Close the front end of a test rover's eight-sided electronics box against sand and dust; two are needed a year. The box has two equal plates, 10 mm thick, with undersides at 0 and 203 mm, and a lid at 213 mm. At the front each plate has a 118 mm end flat and a 90 mm flat at 45 degrees on either side, with M3 threads at mid-thickness: one in the middle of the end flat, and one on each slanted flat, 20 mm outward of its middle. Each slanted face takes an M12 cable socket 40 mm up and 14 mm outward of the middle; the left one also takes a 10 mm lamp, 120 mm up and 18 mm outward. The side panels' lips lie over the slanted faces from 30 mm outward, and cables may be tugged with 50 N.

One sheet can cover all three front faces, so there is no joint at the corners where sand could enter. I laser-cut it from 2 mm 5052-H32, which takes a 2 mm inside bend, and fold it twice by 45 degrees. At two a year this needs no tooling. Paint covers it.

The panel is 213 mm high, from the floor plate's underside to the lid. Each wing ends 40 mm outward of its flat's middle, so it runs 10 mm under the side panel's lip and makes a lapped joint.

Six 3.4 mm holes match the M3 threads, three in each plate, and tie the sheet down along both edges. The socket holes are 12.2 mm and the lamp hole is 10.2 mm, which leaves 0.2 mm for paint and position. They lie on flat metal clear of the bends, so nuts seat fully. The sockets are 60 mm from the folds, so the flat sheet itself takes a tug on a cable. Counted as a strip 52 mm wide between the two plates' screws, 203 mm apart, it is bent by 50 N x 35 mm x 168 mm / 203 mm = 1450 N mm. Across the socket hole that makes 55 MPa, against a yield strength of 160 MPa, so it holds.

CAD program (CadQuery, mm):

```python
"""Front panel."""

import math
import cadquery as cq

CLEARANCE = {3: 3.4}
SOCKET_D = 12
PANEL_PLAY = 0.2  # round a fitting in its hole
FLOOR_Z, LID_Z = 380, 595
BOX_L, BOX_W, BOX_CORNER = 500, 250, 65
PLATE_T = 10
PANEL_T = 2
LID_T = 2
BEND_R = 2
FRAME_Z = LID_Z - LID_T - PLATE_T
PANEL_H = LID_Z - LID_T - FLOOR_Z
WING_GAP = 5
WING_SCREW = 20
LAMP_Z = 500
LAMP_ALONG = 18
WING_SOCKET_Z = 420
WING_SOCKET_ALONG = 14
LAMP_D = 10

SOCKET_HOLE = SOCKET_D + PANEL_PLAY
WING_SUM = (BOX_L + BOX_W) / 2 - BOX_CORNER  # x + y on a slanted corner's skin
WING_Y = BOX_W / 2 - WING_GAP
WING_MID = WING_SUM - PANEL_T / math.sqrt(2)
PLATE_SCREW_Z = (FLOOR_Z + PLATE_T / 2, FRAME_Z + PLATE_T / 2)


def bend(x, y, radius):
    """The ends of the arc that rounds a corner of the section: on the end, then on the wing."""
    reach = radius * math.tan(math.radians(22.5))
    return (x, y - reach), (x - reach / math.sqrt(2), y + reach / math.sqrt(2))


def wing_plane(side):
    """The skin of a slanted corner of the box: x runs toward +y from its middle, y is up."""
    return cq.Plane(
        origin=((BOX_L - BOX_CORNER) / 2, side * (BOX_W - BOX_CORNER) / 2, 0),
        xDir=(-side, 1, 0),
        normal=(1, side, 0),
    )


def wing_hole(body, side, along, heights, d):
    """Cuts holes through a wing, so far from its middle toward the side."""
    points = [(side * along, z - FLOOR_Z) for z in heights]
    tool = cq.Workplane(wing_plane(side)).pushPoints(points).circle(d / 2).extrude(2 * PANEL_T, both=True)
    return body.cut(tool)


skin_x = BOX_L / 2
inner_x = skin_x - PANEL_T
inner_sum = WING_SUM - PANEL_T * math.sqrt(2)
end_x = WING_MID - WING_Y
step = PANEL_T / 2 / math.sqrt(2)

outer_end, outer_wing = bend(skin_x, WING_SUM - skin_x, BEND_R + PANEL_T)
inner_end, inner_wing = bend(inner_x, inner_sum - inner_x, BEND_R)

sheet = (
    cq.Workplane("XY")
    .moveTo(end_x + step, -WING_Y - step)
    .lineTo(outer_wing[0], -outer_wing[1])
    .tangentArcPoint((outer_end[0], -outer_end[1]), relative=False)
    .lineTo(*outer_end)
    .tangentArcPoint(outer_wing, relative=False)
    .lineTo(end_x + step, WING_Y + step)
    .lineTo(end_x - step, WING_Y - step)
    .lineTo(*inner_wing)
    .tangentArcPoint(inner_end, relative=False)
    .lineTo(inner_end[0], -inner_end[1])
    .tangentArcPoint((inner_wing[0], -inner_wing[1]), relative=False)
    .lineTo(end_x - step, -WING_Y + step)
    .close()
    .extrude(PANEL_H)
)

# Screws into the plates
end_screws = (
    cq.Workplane("YZ", origin=(BOX_L / 2, 0, 0))
    .pushPoints([(0, z - FLOOR_Z) for z in PLATE_SCREW_Z])
    .circle(CLEARANCE[3] / 2)
    .extrude(2 * PANEL_T, both=True)
)
sheet = sheet.cut(end_screws)

for side in (-1, 1):
    sheet = wing_hole(sheet, side, WING_SCREW, PLATE_SCREW_Z, CLEARANCE[3])
    sheet = wing_hole(sheet, side, WING_SOCKET_ALONG, [WING_SOCKET_Z], SOCKET_HOLE)

sheet = wing_hole(sheet, 1, LAMP_ALONG, [LAMP_Z], LAMP_D + PANEL_PLAY)

result = sheet
```
